The lower end of a stool's inner leg tube needs a bearing, so that it slides in the outer leg without rattling or metal-to-metal rubbing.

From the tube's end as datum:
- The tube is 25 mm outside and 21 mm inside, with a 5 mm hole in each of two opposite sides, 21 mm up. The plug must hold by these.
- A lock spring fills the bore from 39 mm up.
- The outer leg's bore is 25.6 mm.
- At the lowest setting, a steel washer in the foot lies 4 mm below the end. With the lock pressed in, the leg can be pushed up further, and only the plug stops the washer.

With the leg fully drawn out, a sideways push loads the bearing with about 90 N. Water from the tube must run out through the plug. It goes in by hand at the factory, with no glue. 400,000 a year.

HDPE slides well on anodised aluminium and ignores water, so the plug is one injection moulding.

Its head is 25.2 mm across, which leaves 0.4 mm in the leg and stands 0.1 mm proud of the tube all round. At 3 mm thick it leaves 1 mm to the washer at the lowest setting. If the leg is pushed up further, the washer strikes the head, which passes the push straight to the tube's end.

The shank is 25 mm long and stops well short of the spring. A band at its root, 4 mm wide and 21.1 mm across, centres it with a light press; the rest is 0.3 mm lower all round, so it enters easily. Slits of 1.5 mm free two fingers, 7 mm wide and 19 mm long. Each has a ramped barb that stands 0.6 mm past the bore and snaps into a side hole.

A 16.4 mm bore, widening slightly toward the head, lets the water out and leaves about 2 mm of wall. The gate goes on the shank's end, where a vestige cannot touch the leg.

CAD program (FreeCAD, mm):

```python
"""Guide plug. Its head lies against the tube's end at z = 0, two barbed fingers keep it in, and water runs out through its bore."""

import math
import FreeCAD as App
import Part
from FreeCAD import Vector

tan = lambda degrees: math.tan(math.radians(degrees))
TUBE_D = 25
TUBE_WALL = 2
GRIP = 0.1
LEAD_IN = 0.6
BORE_DRAFT = 0.6
CATCH_D = 4
CATCH_H = 0.6
BARB_Z = 21
PLUG_D = 25.2
PLUG_HEAD = 3
PLUG_SHANK = 25
PLUG_BORE = 16.4
BAND_W, BAND_H, PLUG_SLOPE = 4, 0.3, 0.1  # the band that centres the plug, and its shoulder's draft
FINGER_W, FINGER_L, SLIT_W = 7, 19, 1.5


def plug_bore():
    length = PLUG_HEAD + PLUG_SHANK
    return Part.makeCone(
        PLUG_BORE / 2 + length * tan(BORE_DRAFT), PLUG_BORE / 2, length, Vector(0, 0, -PLUG_HEAD)
    )


def turned(profile):
    points = [Vector(r, 0, z) for r, z in profile]
    face = Part.Face(Part.makePolygon(points + points[:1]))
    return face.revolve(Vector(0, 0, 0), Vector(0, 0, 1), 360)


def slit(x):
    r, y = SLIT_W / 2, -TUBE_D / 2
    top, bottom = PLUG_SHANK + 1, PLUG_SHANK - FINGER_L
    left, right = Vector(x - r, y, bottom + r), Vector(x + r, y, bottom + r)
    sides = Part.makePolygon([right, Vector(x + r, y, top), Vector(x - r, y, top), left])
    end = Part.Arc(left, Vector(x, y, bottom), right).toShape()
    return Part.Face(Part.Wire(sides.Edges + [end])).extrude(Vector(0, TUBE_D, 0))


band, barb = (TUBE_D + GRIP) / 2 - TUBE_WALL, TUBE_D / 2 - TUBE_WALL + CATCH_H
shank = band - BAND_H

barbs = turned([
    (0, -CATCH_D), (barb, -CATCH_D), (barb, 0), (shank, CATCH_D / 2 - BAND_H), (0, CATCH_D),
]).translated(Vector(0, 0, BARB_Z))
barbs = barbs.common(
    Part.makeCylinder(CATCH_D / 2, TUBE_D, Vector(0, -TUBE_D / 2, BARB_Z), Vector(0, 1, 0))
)

slits = [slit(s * (FINGER_W + SLIT_W) / 2) for s in (1, -1)]

plug = turned([
    (0, -PLUG_HEAD), (PLUG_D / 2 - LEAD_IN, -PLUG_HEAD), (PLUG_D / 2, -PLUG_HEAD + LEAD_IN),
    (PLUG_D / 2, -PLUG_SLOPE), (band, 0), (band, BAND_W), (shank, BAND_W + 1),
    (shank, PLUG_SHANK - LEAD_IN), (shank - LEAD_IN, PLUG_SHANK), (0, PLUG_SHANK),
])
plug = plug.fuse(barbs).cut(plug_bore())
for s in slits:
    plug = plug.cut(s)

result = plug.removeSplitter()
Part.show(result)
```
